In a flying car, this part joins a rear wheel's fixed rim to the frame and carries the rotor motor inside the wheel; 600 a year. Datum: the rotor's axis at the frame's top face, y inboard, z up.

The motor stands at z = 0 on M2 screws at 16.5 mm radius, at 45° to the axes. It lifts 6.5 N.

The frame's arm is 6 mm thick, from z = 0 down, and ends at y = 19. Its underside has a pocket 2 mm deep and 16.1 mm wide, from the end to y = 45.1. Two M2.5 x 10 screws come down through it at y = 26 and 39. They are meant to snap at 4 N·m, and this part must outlive them.

The rim's two 2 mm plates stand 10 mm apart about y = 0. They have M2.5 screw holes at x = ±19, z = -3, and a notch 29.6 mm wide above z = -6. Below it they are 44 mm wide and need backing against sideways knocks.

Polycarbonate takes knocks, and 600 a year with steps on both faces suits milling from 20 mm sheet.

Under the motor the block is a pad 29.4 mm wide and 6 mm thick, which fits the plates' notch. Four 3 mm holes take inserts for the motor's screws, and a 12 mm bore opens the middle. A neck 44 mm wide and 9.95 mm deep slips between the plates and is screwed across. Four 3.2 mm holes clear the corners between pad and neck, where a cutter would leave a radius under the plates.

From the neck's ends two legs, 3 mm thick, reach 14 mm further down and back the plates below the notch.

The tail is 16 mm wide and 6 mm thick, and lies in the arm's pocket. The block and the step down to the tail end at y = 17.4, so that the 1.6 mm radii at the tail's root end where the arm begins, at y = 19. If the block ran on to y = 18.8, the radii would strike the corners of the pocket's mouth: the tail would stop 1 mm short, and its screw holes would miss the arm's. When the screws snap, its weakest section, at a 2.5 mm screw hole, sees up to 4,000 N·mm on 13.5 x 6² / 6 = 81 mm³, or 49 MPa, which polycarbonate bears. Just outside the arm the block is 10 mm deep, to join pad and tail at their different heights.

The model, in build123d:

```python
"""Motor block. Joins a rear rim to its arm, and carries the rotor motor. The deck is z = 0."""

from math import cos, radians, sin
from build123d import *

TRACK = 276
WHEEL_Y = TRACK / 2
CORNERS = {"front left": (-1, -1), "front right": (-1, 1), "rear left": (1, -1), "rear right": (1, 1)}
PLATE_GAP = 10
NECK_HALF = 22
CLEAR_25 = 2.7
EAR_SCREW_X = 19
LEAD_IN = 0.5
DECK_Z, DECK_T = 84, 6
KEEL_Z = DECK_Z - DECK_T
ARM_END = 119
SOCKET_DEPTH = 2
TAIL_W = 16
TAIL_END = 93
TAIL_SCREWS = (99, 112)
TAIL_TOP = KEEL_Z + SOCKET_DEPTH
TAIL_Z = TAIL_TOP - DECK_T
BLOCK_HALF, BLOCK_CORNER, BLOCK_FOOT, BLOCK_BORE, BLOCK_RELIEF_D = 14.7, 3, 11, 12, 3.2
BLOCK_NECK, MOTOR_INSERT_D = PLATE_GAP - 0.05, 3
LEG_W, LEG_Z = 3, 64  # a rear block's legs, between the rim's plates
TAIL_ROOT_R = 1.6
BLOCK_END = WHEEL_Y - ARM_END - TAIL_ROOT_R  # the radii at the tail's root end where the arm begins
MOTOR_EAR_R = 16.5


def polar(r, angle, start=(0, 0)):
    return (start[0] + r * cos(radians(angle)), start[1] + r * sin(radians(angle)))


def four_ways(points):
    return [(sx * x, sy * y) for sx, sy in CORNERS.values() for x, y in points]


DOWN = (Align.CENTER, Align.CENTER, Align.MAX)
MOTOR_SCREWS = [polar(MOTOR_EAR_R, a) for a in (45, 135, 225, 315)]
TAIL_HOLES = [(0, WHEEL_Y - y) for y in TAIL_SCREWS]
BLOCK_RELIEFS = four_ways([(BLOCK_HALF, BLOCK_NECK / 2)])
BLOCK_LEGS = [(s * (NECK_HALF - LEG_W / 2), 0) for s in (-1, 1)]


def block_outline():
    with BuildSketch() as plan:
        with Locations((0, -BLOCK_HALF)):
            RectangleRounded(2 * BLOCK_HALF, BLOCK_HALF + BLOCK_END, BLOCK_CORNER, align=(Align.CENTER, Align.MIN))
        Rectangle(2 * NECK_HALF, BLOCK_NECK)
        with BuildSketch() as tail:
            Rectangle(TAIL_W, WHEEL_Y - TAIL_END, align=(Align.CENTER, Align.MIN))
            fillet(tail.vertices().group_by(Axis.Y)[-1], BLOCK_CORNER)
        fillet([v for v in plan.vertices() if abs(abs(v.X) - TAIL_W / 2) < 0.01 and v.Y < WHEEL_Y - ARM_END], TAIL_ROOT_R)
    return plan.sketch


outline, depth = block_outline(), DECK_Z - TAIL_Z
with BuildPart() as block:
    extrude(outline, depth, dir=(0, 0, -1))
    with Locations((0, BLOCK_END, 0)):
        Box(50, 50, DECK_Z - TAIL_TOP, align=(Align.CENTER, Align.MIN, Align.MAX), mode=Mode.SUBTRACT)
    with Locations((0, BLOCK_FOOT, -DECK_T)):
        Box(50, 50, DECK_T, align=(Align.CENTER, Align.MAX, Align.MAX), mode=Mode.SUBTRACT)
    with Locations(*BLOCK_LEGS), Locations((0, 0, -DECK_T)):  # they back the plates below their ears against a push across the tyre
        Box(LEG_W, BLOCK_NECK, KEEL_Z - LEG_Z, align=DOWN)
    chamfer(block.edges().filter_by(Axis.X).group_by(Axis.Z)[0], LEAD_IN)
    for d, places in [(MOTOR_INSERT_D, MOTOR_SCREWS), (2.5, TAIL_HOLES), (BLOCK_RELIEF_D, BLOCK_RELIEFS), (BLOCK_BORE, [(0, 0)])]:
        with Locations(*places):
            Hole(d / 2)
    with Locations(Plane.XZ), Locations(*((s * EAR_SCREW_X, -DECK_T / 2) for s in (-1, 1))):
        Hole(CLEAR_25 / 2)

result = block.part
```
